In our repeater pipette a sliding sleeve turns the dial's setting into a stroke. Heights are in mm from the housing's ledge at the middle setting, depths ahead of the pawl's pin.

- Dial: V notches with 28° flanks, 7.7 to 9.5 ahead. A 1.8 radius seats in them with its top at 47. Settings move the sleeve ±3; between clicks it dips up to 1.1 more.
- Rack: 4 wide, 4.1 to 7.1 ahead, passing the full height.
- Housing: rails 10.8 apart, which end 6.5 ahead, so anything wider must stay behind that. An opening at height 38 to 40 is 10.6 wide, front limit 9.3. Fixed teeth up to height 10.6, crests 5.1 ahead.
- Two springs on the ledge at ±9, 5 ahead: 3.3 inside, 25.5 free, 16.5 fitted.
- Pawl: 8.4 wide, nose sloping 60° to the stroke. Hold it 3.1 ahead above height 8.1, and release it below. I estimate that this height may be 0.4 out.
- Carrier: stop its top at 28.8, from 3 ahead to 1 behind; it pushes up with at most 6 N.

Greased, 4 to 40 °C, 5,000 a year.

What matters most is the 38.9 mm from the nose to the tongues' lower rear edges, because it decides which tooth the pawl catches. The allowed 0.4 mm is 1 % of that. Glass-filled PBT, injection moulded, shrinks little and evenly enough to hold it, and it wears well against the cam.

The body is a channel round the rack, with 0.2 mm of play at its sides and back. A round nose, 3.6 mm wide, stands 3 mm above it, so that the shoulders clear the notch's flanks.

Two tongues, 1.4 mm thick, hang beside the rack and carry the pawl 1 mm clear of its crests. They pass 0.6 mm behind the fixed teeth. Their ends slope like the pawl's nose and lift it out as it returns. Two lugs above them stop the carrier.

The springs are long and thin, so 12 mm pegs under the arms keep them straight. At the lowest point the pegs still clear the ledge by 16.5 - 3 - 1.1 - 12 = 0.4 mm.

The part in OpenSCAD (millimetres):

```openscad
// Stop sleeve. Clicks into the cam with its nose; its lugs are the carrier's upper stop and its tongues lift the pawl; z = 0 is the top of their ramp

$fn = 96;
eps = 0.01;

DRAFT = 0.6;
PLAY = 0.2;
PITCH = 1;
IDLE = 1.8;
SETTINGS = 7;
SETTING = 4;
RISE = (SETTINGS - SETTING) * PITCH;
STROKE = IDLE + SETTING * PITCH;
CAM_Z = 148;
CAM_DIP = 1.1;
RACK_BACK = -7.1;
RACK_HALF = 2;
PAWL_END = 104;
SLEEVE_FRONT = -9.1;
SLEEVE_PART = -6.3;
SLEEVE_HALF = 5.2;
TONGUE_X = -3.1;
TONGUE_T = 1.4;
RAMP = 60;
NOSE_R = 1.8;
ARM_Z = 117.5;
ARM_T = 2.7;
SLEEVE_SPRING_Y = 9;
SMALL_SPRING_D = 4;
CARRIER_H = 20;
LOCK_Z = PAWL_END + 0.6;
LOCK_TOP = LOCK_Z + SETTINGS * PITCH;
CARRIER_Z = PAWL_END + STROKE;
TONGUE_Z = CARRIER_Z - 0.7;  // so that, with the play taken up, the pawl passes the crests 0.6 above the tooth that it catches
TONGUE_L = LOCK_TOP + RISE + CAM_DIP + PLAY - TONGUE_Z;

nose = CAM_Z - TONGUE_Z - 0.01;
lug = CARRIER_Z + CARRIER_H - TONGUE_Z;
arm = ARM_Z - TONGUE_Z;
web = RACK_BACK - PLAY;

chamfer = 0.7;
front_taper = (SLEEVE_PART - SLEEVE_FRONT) * tan(DRAFT);
back_taper = (TONGUE_X - SLEEVE_PART) * tan(DRAFT);

// A rib or pocket along x. Its sizes hold at the tip and it widens toward the root.
module rib(tip, root, ys, zs) {
    length = abs(root - tip);
    size = [ys[1] - ys[0], zs[1] - zs[0]];
    growth = 2 * length * tan(DRAFT);
    translate([tip, (ys[0] + ys[1]) / 2, (zs[0] + zs[1]) / 2])
        mirror([root < tip ? 1 : 0, 0, 0])
            rotate([90, 0, 90])
                linear_extrude(height = length, slices = 1,
                               scale = [1 + growth / size[0], 1 + growth / size[1]])
                    square(size, center = true);
}

// Extrudes a YZ profile along x.
module along_x(x, length) {
    translate([x, 0, 0])
        rotate([90, 0, 90])
            linear_extrude(height = length)
                children();
}

// The body from above: drafted both ways from the parting plane, its front edges chamfered.
module plan() {
    front_half = SLEEVE_HALF - front_taper;
    side = [
        [SLEEVE_FRONT, front_half - chamfer],
        [SLEEVE_FRONT + chamfer * cos(DRAFT), front_half + chamfer * sin(DRAFT)],
        [SLEEVE_PART, SLEEVE_HALF],
        [TONGUE_X, SLEEVE_HALF - back_taper]
    ];
    polygon(concat(side, [for (i = [3:-1:0]) [side[i][0], -side[i][1]]]));
}

// The body from the side, with the tongues' ramp and
// the room in front of the tongues, where the lock's teeth pass.
module side_profile() {
    top = nose - 3;
    tongue_front = TONGUE_X - TONGUE_T;
    polygon([
        [TONGUE_X, 0],
        [TONGUE_X, top - back_taper],
        [SLEEVE_PART, top],
        [SLEEVE_FRONT, top - front_taper],
        [SLEEVE_FRONT, TONGUE_L + (tongue_front - SLEEVE_FRONT) * tan(DRAFT)],
        [tongue_front, TONGUE_L],
        [tongue_front, -TONGUE_T / tan(RAMP)]
    ]);
}

module body() {
    intersection() {
        translate([0, 0, -3])
            linear_extrude(height = nose + 3)
                plan();
        rotate([90, 0, 0])
            linear_extrude(height = 2 * SLEEVE_HALF + 2, center = true)
                side_profile();
    }
}

difference() {
    union() {
        body();

        // lugs
        rib(1, TONGUE_X - eps, [-SLEEVE_HALF + 0.1, SLEEVE_HALF - 0.1], [lug - 0.04, lug + 6]);

        // nose
        along_x(SLEEVE_FRONT, web - SLEEVE_FRONT + eps)
            hull()
                for (z = [nose - 3 * NOSE_R, nose - NOSE_R])
                    translate([0, z])
                        circle(r = NOSE_R);

        // arms and pegs for the two springs
        along_x(SLEEVE_PART, ARM_T) {
            translate([-SLEEVE_SPRING_Y - SMALL_SPRING_D / 2, arm])
                square([2 * SLEEVE_SPRING_Y + SMALL_SPRING_D, 2.5]);
            for (y = [-SLEEVE_SPRING_Y, SLEEVE_SPRING_Y])
                translate([y - 0.8, arm - 12])
                    square([1.6, 12 + eps]);
        }
    }

    // channel for the rack
    rib(web, 2, [-RACK_HALF - PLAY, RACK_HALF + PLAY], [-3, nose + 1]);
}
```
